Six M10 screws clamp a robot's cast aluminium arm to the output of its elbow reducer, and this part lies between their heads and the arm. The screws stand on a 64 mm circle at 0°, ±40°, 180° and 180° ± 40° about the joint's axis, and each pulls with 38 kN. The arm offers a machined Ø98 seat at the bottom of a Ø108 pocket. Grease is filled along the axis, through a Ø13.5 hole in the arm, so the part must also take an M10 × 1 screw plug with 8 mm of thread. The joint passes up to 612 N m by friction. Yearly need: 400.

An M10 head bears on a ring of about 15.3 over 11 mm, or 89 mm². At 38 kN that is 427 MPa, too much for cast aluminium but bearable for S235. One disc under all six heads passes the 228 kN to the Ø98 seat, at a mean of about 33 MPa. The pressure isn't even: at 30° through 8 mm of plate, each head's load widens from Ø15.3 to about Ø24.5, or some 380 mm² round its hole, so the arm bears about 100 MPa there. Cast aluminium stands that.

I make it Ø103, which covers the seat and leaves 2.5 mm all round in the pocket. It is 8 mm thick, so the plug's whole thread engages. The outline is laser cut from plate; the six Ø11 holes and the M10 × 1 thread are then drilled and tapped. The edges are tumbled and the disc is blackened.

CAD program (build123d, mm):

```python
"""Elbow disc."""

import math
from typing import NamedTuple
from build123d import *

UP = (0, 0, 1)
STAND = (Align.CENTER, Align.CENTER, Align.MIN)
CUT = Mode.SUBTRACT
PITCH = {3: 0.5, 4: 0.7, 5: 0.8, 6: 1, 8: 1.25, 10: 1.5, 12: 1.75, 16: 2}
CLEAR = {3: 3.4, 4: 4.5, 5: 5.5, 6: 6.6, 8: 9, 10: 11, 12: 13.5, 16: 18}


class Holes(NamedTuple):
    """A set of like holes: their mouths, the way the mouths face, and their sizes."""

    spots: list
    out: tuple
    d: float
    depth: float
    kind: str = "drill"  # drill, tap or ream
    through: bool = False
    sink: tuple = ()  # counterbore: diameter, depth
    fine: float = 0  # pitch, if not coarse

    @property
    def pitch(self):
        return self.fine or PITCH[self.d]

    @property
    def core(self):
        """Diameter of the drill."""
        return round(self.d - self.pitch + 0.01, 1) if self.kind == "tap" else self.d - 0.2 * (self.kind == "ream")

    @property
    def drilled(self):
        """Depth of the drill's full diameter."""
        return self.depth + (0 if self.through or self.kind == "drill" else 3 * self.pitch if self.kind == "tap" else 1.5)

    def seats(self, lift=0):
        """Where the heads of their screws bear."""
        rise = lift - (self.sink[1] if self.sink else 0)
        return [Plane(Vector(p) + Vector(self.out) * rise, z_dir=self.out).location for p in self.spots]

    def backs(self, lift=0):
        """The same, for screws that come from the other end."""
        return [Plane(Vector(p) - Vector(self.out) * (self.depth + lift), z_dir=-Vector(self.out)).location for p in self.spots]

    def threads(self):
        return [{"male": False, "d": self.d, "pitch": self.pitch, "from": list(p), "to": list(Vector(p) - Vector(self.out) * self.depth)} for p in self.spots]


def polar(r, angle):
    return r * math.cos(math.radians(angle)), r * math.sin(math.radians(angle))


def circle_of(pcd, angles, z=0, place=Location()):
    return [tuple((place * Pos(*polar(pcd / 2, a), z)).position) for a in angles]


DOWEL = (6, 16)


class Cycloidal(NamedTuple):
    """A two-stage cycloidal reducer. Its flange seats on z = 0, the motor lies below, the output above."""

    od: float
    pcd: float
    screw: int
    pilot: float
    pilot_l: float
    flange: float
    case_top: float
    out_z: float
    out_d: float
    out_pcd: float
    out_screw: int
    out_depth: float
    spread: float  # between the screws of one group of three

    @property
    def groups(self):
        return [side + k * self.spread for side in (0, 180) for k in (-1, 0, 1)]

    def dowel(self, place=Location(), out=UP):
        """The hole of the diamond pin that clocks a link to the output."""
        return Holes(circle_of(self.out_pcd, [90], self.out_z, place), out, DOWEL[0], 9, "ream")


SMALL = Cycloidal(133, 123, 5, 113, 17, 20, 38, 45, 94, 64, 10, 21, 40)  # compact size 25, for J3
ELBOW_DISC_D = 103
DISC_T = 8
ELBOW_DISC_HOLES = Holes(circle_of(SMALL.out_pcd, SMALL.groups, DISC_T), UP, CLEAR[10], DISC_T, through=True)
ELBOW_DISC_PORT = Holes([(0, 0, DISC_T)], UP, 10, DISC_T, "tap", True, fine=1)


def outline(points):
    """A polygon of (x, y, corner radius)."""
    with BuildSketch() as shape:
        Polygon(*[p[:2] for p in points], align=None)
        for x, y, radius in points:
            if radius:
                fillet(shape.vertices().sort_by_distance((x, y, 0))[0], radius)
    return shape.sketch


def turned(points, axis=Axis.Z):
    """A solid of revolution through (radius, place along the axis), each with a corner radius if it has one."""
    plane = Plane(axis.position, z_dir=axis.direction)
    profile = outline([(*p, 0)[:3] for p in points])
    return Solid.revolve((plane.location * Plane.XZ.location * profile).face(), 360, axis)


def drill(*sets):
    """Cuts sets of holes into the part that is being built. Threads are plain, at their major diameter."""
    cutters = []
    for holes in sets:
        steps = [*([holes.sink] if holes.sink else []), (holes.d, holes.depth), *([(holes.core, holes.drilled)] if holes.drilled > holes.depth else [])]
        tops = [0, *(depth for _, depth in steps)]
        hole = turned([(0, 0), *[(d / 2, -z) for (d, depth), top in zip(steps, tops) for z in (top, depth)], (0, -tops[-1])])
        cutters += [Plane(p, z_dir=holes.out).location * hole for p in holes.spots]
    add(cutters, mode=CUT)


with BuildPart() as disc:
    Cylinder(ELBOW_DISC_D / 2, DISC_T, align=STAND)
    drill(ELBOW_DISC_HOLES, ELBOW_DISC_PORT)

result = disc.part
```
